- Sliding handle that turns the screw of a bench vise.
- It passes through a 13.5 mm cross hole in a round head 40 mm across. It slides to either side and must not come out.
- At each end a rubber ring, 27 mm across, 6 mm thick and with a 12.6 mm hole, grips it and cushions its drop against the head.
- One end is closed after assembly with a loose steel knob: 11 mm thick, 10 mm hole, countersunk at 90 degrees to 12.3 mm on its outer face. The joint is permanent.
- Working load: 300 N by hand, about 200 mm from the screw's axis.
- Overload: with a pipe on it, this part must bend before the vise's castings are harmed. It must not snap.
- Oily hands, 3,000 a year.

To pull at 200 mm from the axis, the rod needs 222 mm between its knobs. Slid right over, it stops when the ring meets the head, and the far knob's middle is then about 201 mm out.

The rod is 13 mm C45, an easy slide in the hole. At the head's edge, 300 N x 180 mm / 216 mm3 = 250 MPa. It starts to bend at roughly 400 N, and this steel bends a long way before it breaks. That makes it the vise's fuse.

One knob, 23 mm across and 11 mm long, is cold headed on the rod. The other end must go through the hole first, so it is turned down to a 9.9 mm stem. The shoulder stops the loose knob, and the stem is riveted over into its countersink. The rod is zinc plated before riveting.

The model, in CadQuery:

```python
"""Handle."""

import cadquery as cq

HANDLE_D = 13
HANDLE_L = 222
KNOB_D, KNOB_H, KNOB_R, KNOB_EDGE = 23, 11, 5, 1
RIVET_D = 9.9
RIVET_SINK = 1.2


def knob_shape():
    return (
        cq.Workplane("XY")
        .circle(KNOB_D / 2)
        .extrude(KNOB_H)
        .faces(">Z")
        .edges()
        .fillet(KNOB_R)
        .faces("<Z")
        .edges()
        .fillet(KNOB_EDGE)
    )


def rivet():
    """The handle's reduced end, as riveted over in the knob."""
    r = RIVET_D / 2
    return (
        cq.Workplane("XZ")
        .polyline([(0, 0), (r, 0), (r, KNOB_H - RIVET_SINK), (r + RIVET_SINK, KNOB_H), (0, KNOB_H)])
        .close()
        .revolve(360, (0, 0, 0), (0, 1, 0))
    )


handle = (
    cq.Workplane("XY")
    .cylinder(HANDLE_L, HANDLE_D / 2)
    .union(knob_shape().rotate((0, 0, 0), (1, 0, 0), 180).translate((0, 0, -HANDLE_L / 2)))
    .union(rivet().translate((0, 0, HANDLE_L / 2)))
)

result = handle
```
